- Joins the left side of a tilting grinding head to the pivot pin on which it floats, 10 degrees each way.
- Datum: the head's axis and the flat top of its shroud. Sizes are outward, rearward and up.
- Below: three M12 bolts, 215 mm out, at 120 mm ahead, 0 and 120 mm behind.
- Pivot: a pin with a 24 mm spigot, 152 mm up. It bears against a face 280 mm out. The chassis arm starts at 286 mm.
- Stop: an M10 bolt 90 mm from the pivot, 20 degrees below level toward the rear.
- A sheet hood lies on the same face, with two M10 bolts 200 mm ahead, at 174 and 258 mm up.
- A fixed ledge has its underside 193 mm up, from 66 mm behind the axis rearward.
- When the machine is lifted, 2 kN hangs on the pivot.
- 150 a year.

Foot bolts below and a pivot at the side call for an angle, so this is one 8 mm mild steel plate, laser-cut and folded once with a 12 mm inside radius. A corner of two plates would need a weld and a jig. When the machine is lifted, 2 kN acts about 77 mm outside the bolts: 154 N m over a foot 300 mm long, less its three 13.5 mm holes, is 56 MPa.

The upright wall has its outer face at 280 mm. Its pivot hole is reamed to 24 mm, since the head's position hangs on it. Ahead of the foot the wall runs on to 235 mm, to reach the hood's bolts, whose M10 threads are cut in the plate itself.

Behind the pivot the top edge slopes down. With the head tilted 10 degrees, rear up, it still passes about 8 mm below the ledge. The wall's corners are rounded to 15 mm, the foot's two free corners stay square, flat on the shroud, and the cut edges are brushed.

The part in CadQuery (millimetres):

```python
"""Left bracket. x = y = 0 is the head's axis, and z = 0 the floor, 338 below the shroud's flat top; left is -x, and the rear is +y."""

import math
import cadquery as cq

CLEAR = {3: 3.4, 4: 4.5, 5: 5.5, 6: 6.6, 8: 9, 10: 11, 12: 13.5, 16: 17.5}
EDGE_BREAK = 0.3  # brushed off the cut edges of the large sheets that a hand meets
POSTS = [(-215, y) for y in (-120, 0, 120)]
SHROUD_TOP = 338
PIVOT_Z = 490
FLOAT_STOP, FLOAT_HOLE = (90, -20), 10.5  # radius and angle from the pivot
BRACKET_X, BRACKET_T, BRACKET_FOOT, BRACKET_BEND = 280, 8, 180, 12
BRACKET = [(-150, 338), (-150, 410), (-235, 480), (-235, 612), (-140, 612), (30, 540), (115, 480), (150, 410), (150, 338)]
HOOD_TOP = 620
HOOD_SCREWS = ((-200, 596), (-200, 512))
PIVOT_SPIGOT = 24


def polar(r, angle, about=(0, 0)):
    return (about[0] + r * math.cos(math.radians(angle)), about[1] + r * math.sin(math.radians(angle)))


def is_cut_edge(edge):
    """Whether an edge runs round the sheet's outline, not across its thickness or along its bend."""
    center = edge.Center()
    across = math.isclose(edge.Length(), BRACKET_T, abs_tol=1e-3)
    along_bend = abs(center.y) < 1 and center.x < -BRACKET_FOOT - 1
    return not across and not along_bend


FLOAT_PIN = polar(*FLOAT_STOP, (0, PIVOT_Z))

bend_x = -BRACKET_X + BRACKET_T + BRACKET_BEND
bend_z = SHROUD_TOP + BRACKET_T + BRACKET_BEND

outline = (
    cq.Workplane("YZ")
    .polyline(BRACKET)
    .close()
    .extrude(-2 * BRACKET_X)
    .edges("|X and (not <Z)")
    .fillet(15)
)

bracket = (
    cq.Workplane("XZ")
    .moveTo(-BRACKET_FOOT, SHROUD_TOP)
    .hLineTo(bend_x)
    .tangentArcPoint((-BRACKET_X, bend_z), relative=False)
    .vLineTo(HOOD_TOP)
    .hLine(BRACKET_T)
    .vLineTo(bend_z)
    .tangentArcPoint((bend_x, SHROUD_TOP + BRACKET_T), relative=False)
    .hLineTo(-BRACKET_FOOT)
    .close()
    .extrude(300, both=True)
    .intersect(outline)
    .edges()
    .filter(is_cut_edge)
    .chamfer(EDGE_BREAK)
)

bracket = bracket.cut(
    cq.Workplane("XY", origin=(0, 0, SHROUD_TOP))
    .pushPoints(POSTS)
    .circle(CLEAR[12] / 2)
    .extrude(BRACKET_T)
)

for places, d in (([(0, PIVOT_Z)], PIVOT_SPIGOT), ([FLOAT_PIN], FLOAT_HOLE), (HOOD_SCREWS, 10)):
    bracket = bracket.cut(
        cq.Workplane("YZ", origin=(-BRACKET_X, 0, 0))
        .pushPoints(places)
        .circle(d / 2)
        .extrude(BRACKET_T)
    )

result = bracket
```
